Backbone of a moving-coil meter: it holds a magnet still while a coil turns round it. Origin: magnet centre; z along the coil's axis toward the dial.

- Magnet: 11.5 mm diameter, z -5 to 5, magnetised along y, with 2.1 mm wide grooves at ±x. M2 set screws, 3 mm long, centre and key it.
- Coil: 15 mm square outside, 13.2 inside, 3 mm wide. It swings 48.5° to each side of the y axis.
- Pivots: 19.6 mm over their tips, in M2 jewel screws on the axis.
- Steel return ring: bore 17 mm, z -5 to 5, slid on from behind. A 0.9 mm chamfer at the front of its bore clears the fillets under the ears.
- Insulated 2 mm post at x 4.4, through the rear end.
- Meter case: two towers at x ±14.5, top at z 5, for 2.2 mm tapping screws.
- Carries the coil's 1 mA; must not divert the magnet's field.
- 200 a year.

Steel would short-circuit the magnet's field and plastic would not carry the current. Brass C360 does neither harm, and it mills and taps cleanly. The frame is cut from bar as a flat ring with two ears, so most of the work is done from one side. Inside corners are round for the cutter.

The coil sets the thickness. The magnet rests on two small lugs, and at 48.5° the coil passes their corners with 0.25 mm to spare when the frame is 4 mm thick. At 5 mm it would touch.

The return ring sets the width. At 16.4 mm the frame's corners lie 8.44 mm from the axis, just inside the ring's radius of 8.5. That leaves legs 2 mm thick, or five turns for each M2 set screw.

The window is 20 mm long, so the coil goes in with its pivots already fitted. Ears 2 mm thick, spanning 34 mm, stand on the case's towers.

CAD program (CadQuery, mm):

```python
"""Movement frame."""

import cadquery as cq

MAGNET_D = 11.5
MAGNET_L = 10
HAIR_R = 3.9
BRIDGE_IN = 10
BRIDGE_OUT = 11.8
FRAME_T = 4
FRAME_W = 16.4
LEG_GAP = 12.4
LUG_GAP = 9.8
EAR_SPAN = 34
EAR_X = 14.5
EAR_T = 2
EAR_HOLE = 2.3
POST_X, POST_BUSH = HAIR_R + 0.5, 2


def rod(d, low, high, at=((0, 0),)):
    return cq.Workplane("XY", origin=(0, 0, low)).pushPoints(at).circle(d / 2).extrude(high - low)


def rounded_block(width, low, high, r):
    block = cq.Workplane("XY", origin=(0, 0, (low + high) / 2)).box(width, FRAME_T, high - low)
    return block.edges("|Y").fillet(r)


gap, end = LEG_GAP, MAGNET_L / 2
frame = (
    rounded_block(FRAME_W, -BRIDGE_OUT, BRIDGE_OUT, 1)
    .union(cq.Workplane("XY", origin=(0, 0, end + EAR_T / 2)).box(EAR_SPAN, FRAME_T, EAR_T))
    .edges("|Y")
    .edges(cq.selectors.BoxSelector((-EAR_X, -FRAME_T, end - 1), (EAR_X, FRAME_T, end + EAR_T + 1)))
    .fillet(1.1)
)

frame = (
    frame.cut(rounded_block(gap, -end, BRIDGE_IN, 1.1))
    .cut(
        cq.Workplane("XZ", origin=(0, 0, -end + 2.2 / 2))
        .slot2D(MAGNET_D + 2.4, 2.2)
        .extrude(FRAME_T / 2, both=True)
    )  # frees the magnet's edge
    .cut(cq.Workplane("XY", origin=(0, 0, -end)).box(LUG_GAP, FRAME_T, 5))  # between the two lugs that seat it
    .cut(rounded_block(gap, -BRIDGE_IN, 3 - BRIDGE_IN, 1.1))
)

for low, high in ((BRIDGE_IN, BRIDGE_OUT), (-BRIDGE_OUT, -BRIDGE_IN)):
    frame = frame.cut(rod(2, low, high))
# two set screws centre the magnet and key it by its grooves
frame = frame.cut(cq.Workplane("YZ").circle(2 / 2).extrude(FRAME_W / 2, both=True))
frame = frame.cut(rod(POST_BUSH, -BRIDGE_OUT, 0.5 - BRIDGE_IN, [(POST_X, 0)]))
frame = frame.cut(rod(EAR_HOLE, end, end + EAR_T, [(-EAR_X, 0), (EAR_X, 0)]))

result = frame
```
